A dicing saw senses its table by passing a few milliamps through the spinning blade. The current enters the shaft at its tail, through the part wanted here.

- Shaft tail: 8 across, with an M5 thread 9.5 deep and a centre 6.2 wide at its mouth.
- Two carbon brushes, 3 × 3, press from opposite sides with 0.6 N each. They are centred 5.5 behind the shaft's end face and shaped to a diameter of 8.
- Speed up to 60,000 rpm, clockwise seen from the tail; it is balanced together with the shaft.
- A plastic wall stands 11 behind the shaft's end face.
- It must come off with a common hand tool.
- Quantity: 1,500 a year.

At 8 mm the brushes see π × 0.008 × 1,000 = 25 m/s, and the part continues the shaft's own diameter. Copper carries the current and gives the carbon a good track. The part is turned from rod in one piece with its M5 stud, so thread and track run true to each other.

The head is 9 mm long. The brushes cover 4 to 7 mm from the shoulder, which leaves 2 mm at the outer end. A screwdriver slot 1 wide and 1 deep fits there without reaching the track, and 2 mm stays free to the plastic wall.

The stud is 6.5 mm long. Its first 1.5 mm is relieved to 3.8 mm, so the shoulder pulls up flat on the ring of shaft outside the centre. Five millimetres of thread remain. The thread is right-hand, so the drag of the brushes works to unscrew it. The stud is therefore set in low-strength thread locker, which a screwdriver can still break loose. The shoulder is kept clean of it, as the current passes there.

CAD program (build123d, mm):

```python
"""Contact nut. Its shoulder lies on z = 0, the M5 stud points to +z."""

from build123d import *

CONTACT_D, CONTACT_L, CONTACT_EDGE, STUD_L, STUD_NECK = 8, 9, 0.5, 6.5, (3.8, 1.5)
DRIVER_SLOT = (1, 1)  # width and depth
UP, DOWN = (Align.CENTER, Align.CENTER, Align.MIN), (Align.CENTER, Align.CENTER, Align.MAX)


def rims(piece, *ends):
    """The outer edges of a piece's first (0) and last (-1) faces along z."""
    return [edge for end in ends for edge in piece.faces().sort_by(Axis.Z)[end].outer_wire().edges()]


with BuildPart() as nut:
    Cylinder(CONTACT_D / 2, CONTACT_L, align=DOWN)
    Cylinder(STUD_NECK[0] / 2, STUD_NECK[1], align=UP)
    with Locations((0, 0, STUD_L)):
        Cylinder(5 / 2, STUD_L - STUD_NECK[1], align=DOWN)
    chamfer(rims(nut, 0, -1), CONTACT_EDGE)
    with Locations((0, 0, -CONTACT_L)):
        Box(CONTACT_D + 1, *DRIVER_SLOT, align=UP, mode=Mode.SUBTRACT)

result = nut.part
```
